Two a year. The part closes the lower end of an oil-filled propeller motor and carries the motor's end bearing. Outside is the sea at 600 m; the oil inside is kept 0.5 bar above it. The oil is filled from this end, with the motor upright.

Zero is the end face of the motor housing, plus is into the motor.
- Housing: 240 outside, bore 202, six M8 threads 26 deep on a 221 circle.
- Stator: begins at +15.
- Bearing: 52 across and 15 wide, from -25 to -10, free to slide, with a wave spring behind it that is 2 high when fitted.
- Seal: an O-ring of 3.53 cord in the housing's bore.
- Filling plug: M16 x 1.5 taper thread.

Because the oil balances the sea, the cap holds only 0.05 MPa, or 1.6 kN over the bore. Strength is no reason for steel, so it is turned from 6061 aluminium bar, with bore, spigot and pocket true to one another.

A spigot of 201.9 enters the housing by 14.8 and stops 0.2 short of the stator. Its groove, 5 wide and 2.9 deep, holds the O-ring. The bearing pocket is 52 across, with its shoulder at -27: the bearing's end at -25 less the 2 mm of spring.

The rim is 100 thick, so M8 x 120 screws pass through it and grip 20 of thread. A rounded end brings the length outside the housing to 155. On the axis a 14.5 hole leads from the plug's thread into the bearing pocket, and lets the oil in at the lowest point.

CAD program (CadQuery, mm):

```python
"""End cap. The end face of the motor housing, the brief's zero, lies at z = -375 here; plus z is into the motor."""

import math
import cadquery as cq

CLEAR = {3: 3.4, 4: 4.5, 4.8: 5.5, 6: 6.6, 8: 9, 10: 11, 12: 13.5, 16: 17.5}
MOTOR_D = 240
MOTOR_FOOT = -375
STATOR_D = 202
STATOR_Z = (-360, -225)
END_CAP_Z = (-530, -475)
END_CAP_PCD = 221
MOTOR_BOLTS = 6
LOWER_BEARING_Z = -400
PLUG = (16, 1.5, 10)
PLUG_DEPTH = 16
PRELOAD_GAP = 2


def polar(r, angle, about=(0, 0)):
    return about[0] + r * math.cos(math.radians(angle)), about[1] + r * math.sin(math.radians(angle))


def arc(r, start, end, about, step):
    count = max(round(abs(end - start) / step), 1)
    return [polar(r, start + (end - start) * k / count, about) for k in range(count + 1)]


GROOVE = (5, 2.9)  # for a cord of 3.53: width, depth


def groove(r, top):
    """The points of a seal groove in a spigot, going down."""
    width, depth = GROOVE
    return (r, top), (r - depth, top), (r - depth, top - width), (r, top - width)


def end_cap_blank():
    (tip, shoulder), tube, spigot, top = END_CAP_Z, MOTOR_D / 2, STATOR_D / 2 - 0.05, STATOR_Z[0] - 0.2
    floor = LOWER_BEARING_Z - PRELOAD_GAP
    points = [
        (0, tip), *arc(50, -90, 0, (50, shoulder - 5), 15), (100, shoulder), (tube - 2, shoulder), (tube, shoulder + 2), (tube, MOTOR_FOOT), (spigot, MOTOR_FOOT),
        *groove(spigot, MOTOR_FOOT + 10)[::-1], (spigot, top - 1), (spigot - 1, top), (27, top), (26, top - 1), (26, floor), (21, floor),
        (21, floor - 3), (0, floor - 3),
    ]
    body = cq.Workplane("XZ").polyline(points).close().revolve(360, (0, 0, 0), (0, 1, 0))
    bolts = (
        cq.Workplane("XY", origin=(0, 0, shoulder))
        .polarArray(END_CAP_PCD / 2, 30, 360, MOTOR_BOLTS)
        .circle(CLEAR[8] / 2)
        .extrude(MOTOR_FOOT - shoulder)
    )
    return body.cut(bolts)


result = (
    end_cap_blank()
    .faces("<Z")
    .workplane(origin=(0, 0, END_CAP_Z[0]))
    .cboreHole(PLUG[0] - PLUG[1], PLUG[0], PLUG_DEPTH, LOWER_BEARING_Z - END_CAP_Z[0])
)
```
